The front of a fuel level sender's housing carries the arm's pivot and its end stops. Positions are from the pivot axis at the housing's back: x right, y up, z forward.

- Tray: opening 37 × 41.5 mm, corner radius 3 mm, centred on (10.3, 3). Seats at z 9.5, rim at z 11.
- Tray windows: 3.2 mm wide, upper edge at z 5, in the side walls at y 16.75 and −10.75 and in the end walls at x 6.7.
- Tray dowels: 2.45 mm at z 5.6, drafted 0.6° towards their tips, at (−4, 20.3) and (−4, −14.3), tips at z 9.2.
- Brass bushing on the axis: shank 6.5 mm with a groove round it, flange seat at z 13.2, side load 30 N.
- Arm: a 2.4 mm wire leg at z 17.1 must stop at −31.6° and 36.8° from x, about 23 and 25 mm out, with 10 N.
- A rotor turns below z 8.5; its tip sweeps 21.3 mm out, from 0 to 80° from x.
- Petrol and ethanol, −40 to 80 °C; 100,000 a year.

I mould the cover in acetal round the bushing, which saves a press operation and locks into the bushing's groove. The plate is 1.5 mm thick and sits flush in the tray with a 0.2 mm seam.

Two posts, 4.6 mm across and 9 mm high, stop the wire. At 10 N and 6.1 mm of height, the root sees 61 / 9.2 = 7 MPa. The posts are cored from behind to keep their walls even, and ribs below them run along the arm's push.

Two sockets grip the dowels on three flats each, so the bushing stays in line with the tray. Six hooks snap into the windows. Each bends about 0.5 mm over 4.7 mm, roughly 3% strain, which acetal bears briefly. Their catches slope 20° and pull the plate onto its seats.

CAD program (CadQuery, mm):

```python
"""Cover."""

from math import atan2, degrees, radians, tan
import cadquery as cq

DRAFT = 0.6
WIDTH, HEIGHT, CORNER, WALL = 40, 44.5, 4.5, 1.5
DEPTH = 11
MID_X, MID_Y = 10.3, 3
LEFT, RIGHT, BOTTOM, TOP = MID_X - WIDTH / 2, MID_X + WIDTH / 2, MID_Y - HEIGHT / 2, MID_Y + HEIGHT / 2
WINDOW_PITCH = 27.5
END_WINDOW_X = 6.7
WINDOW_H = 5
CATCHES = [  # on the wall's inside, x pointing out
    *((x, MID_Y + side * WINDOW_PITCH / 2, turn)
      for x, turn in ((LEFT + WALL, 180), (RIGHT - WALL, 0)) for side in (-1, 1)),
    (END_WINDOW_X, TOP - WALL, 90), (END_WINDOW_X, BOTTOM + WALL, -90)]
RIB_W = 1
DOWELS = [(-4, MID_Y + side * 17.3) for side in (-1, 1)]  # hold the bushing in line with the tray
DOWEL_D = 2.4
SOCKET_D = 4.5
SOCKET_Z = 5.6
SEAM = 0.2
COVER_Z = DEPTH - WALL
BOSS_D, POST_D = 12.5, 4.6
FULL_POST, EMPTY_POST = (17.8, -15), (17.8, 17.6)
BOSS_H, POST_H, POST_CORE_D, POST_RIB_H = 2.2, 9, 2, 3.2
HOOK_W, HOOK_T, BARB, BARB_L = 2.6, 0.85, 0.7, 2.5
CATCH_SLOPE = 20  # draws the cover down on its seats
CREST_Z = WINDOW_H - (BARB - SEAM) * tan(radians(CATCH_SLOPE))
SHANK_D = 6.5
GROOVE_D, GROOVE_Z, GROOVE_W = 5.7, -2, 1.2  # keys it in the cover
BUSHING_Z = DEPTH + BOSS_H


def make_hook():
    hook = (
        cq.Workplane("XZ", origin=(-SEAM, 0, 0))
        .polyline([(-HOOK_T - 0.5, COVER_Z), (-HOOK_T - 0.1, COVER_Z - 0.5), (-HOOK_T, WINDOW_H - BARB_L), (-0.1, WINDOW_H - BARB_L),
                   (BARB, CREST_Z - 0.3), (BARB, CREST_Z), (0.05, CREST_Z + (BARB - 0.05) * tan(radians(CATCH_SLOPE))), (0, COVER_Z)])
        .close()
        .extrude(HOOK_W / 2, both=True)
    )
    drafted = cq.Workplane("XY", origin=(0, 0, COVER_Z)).rect(4 * HOOK_T, HOOK_W).extrude(-COVER_Z, taper=DRAFT)
    return hook.intersect(drafted)


hook, inset = make_hook(), WALL + SEAM
inside = cq.Workplane("XY", origin=(0, 0, COVER_Z))
outside = cq.Workplane("XY", origin=(0, 0, DEPTH))

cover = (
    cq.Workplane("XY", origin=(MID_X, MID_Y, COVER_Z))
    .rect(WIDTH - 2 * inset, HEIGHT - 2 * inset)
    .extrude(WALL)
    .edges("|Z")
    .fillet(CORNER - inset)
)

# Pivot boss
cover = (
    cover.union(outside.circle(BOSS_D / 2).extrude(BOSS_H, taper=1))
    .edges(">Z")
    .fillet(0.3)
    .faces(">Z")
    .workplane(origin=(0, 0, BUSHING_Z))
    .cboreHole(GROOVE_D, SHANK_D, -GROOVE_Z - GROOVE_W / 2)
    .faces("<Z")
    .workplane(origin=(0, 0, COVER_Z))
    .hole(SHANK_D, BUSHING_Z + GROOVE_Z - GROOVE_W / 2 - COVER_Z)
)

# Stop posts, cored from behind
posts = [FULL_POST, EMPTY_POST]
cover = (
    cover.union(outside.pushPoints(posts).circle(POST_D / 2).extrude(POST_H, taper=DRAFT))
    .edges(">Z")
    .fillet(0.3)
    .edges()
    .filter(lambda e: e.IsClosed() and abs(e.Center().z - DEPTH) < 1e-3)
    .fillet(0.2)
    .cut(inside.pushPoints(posts).circle(POST_CORE_D / 2).extrude(POST_H, taper=DRAFT))
)

# Two ribs under each post, along the arm's push
rib_limits = (
    cq.Workplane("XY", origin=(MID_X, MID_Y, COVER_Z))
    .rect(WIDTH - 2 * inset - 0.6, HEIGHT - 2 * inset - 0.6)
    .extrude(-POST_RIB_H)
)
for x, y in posts:
    ribs = (
        cq.Workplane("XY", origin=(x, y, COVER_Z))
        .transformed(rotate=(0, 0, degrees(atan2(y, x))))
        .rarray(POST_CORE_D + RIB_W + 0.2, 1, 2, 1)
        .rect(RIB_W, WIDTH)
        .extrude(-POST_RIB_H)
    )
    cover = cover.union(ribs.intersect(rib_limits))

# Sockets that grip the base's dowels on three flats
cover = cover.union(inside.pushPoints(DOWELS).circle(SOCKET_D / 2).extrude(SOCKET_Z - COVER_Z, taper=DRAFT))
flats = inside.polarArray(DOWEL_D / 2 + 0.5, 0, 360, 3).rect(1, DOWEL_D).extrude(SOCKET_Z - COVER_Z)
grip = inside.circle(DOWEL_D / 2 + 0.15).extrude(SOCKET_Z - COVER_Z).cut(flats)
for x, y in DOWELS:
    cover = cover.cut(grip.translate((x, y, 0)))

for x, y, turn in CATCHES:
    cover = cover.union(hook.rotate((0, 0, 0), (0, 0, 1), turn).translate((x, y, 0)))

result = cover
```
